In a hand-operated oil pump, a loose ring sits at the bottom of each of two packing boxes, under a 9 mm high packing that a gland nut squeezes. Each box is 22.25 mm in bore and an 11.1 mm ground rod slides or turns through it; the ring supports the packing and is also the end stop, caught by the plunger's 12.64 mm head in one box and by the release rod's M14 thread in the other. A hard pull of 450 N on the pump handle brings 11 kN onto it, in oil, and 400 rings are needed a year.

The plunger's head overlaps the ring very little. Between 12.64 mm and the ring's bore of 11.2 mm lie only 27 mm², so 11 kN presses with about 410 MPa. Mild steel would be dented and the burr would score the rod, so the ring is 42CrMo4, from bar bought quenched and tempered, which yields at about 750 MPa. Annealed, the same steel yields at about 420 MPa and would leave no margin.

The 11.2 mm bore leaves 0.05 mm a side round the rod. That is enough to run freely, and small enough to keep the packing from creeping down the rod. Outside, 21 mm leaves 1.25 mm in the box, so the ring centres itself on the rod and not on the box. It is 3 mm thick and backed by the packing.

The same ring serves both boxes. It is faced, reamed and parted off from bright bar in one chucking, which keeps bore and face square.

The part in OpenSCAD (millimetres):

```openscad
// Neck ring.

$fn = 96;

GLAND_BORE = 11.2;
RING_D = 21;
RING_T = 3;

eps = 0.01;

difference() {
    cylinder(d = RING_D, h = RING_T);
    translate([0, 0, -eps])
        cylinder(d = GLAND_BORE, h = RING_T + 2 * eps);
}
```
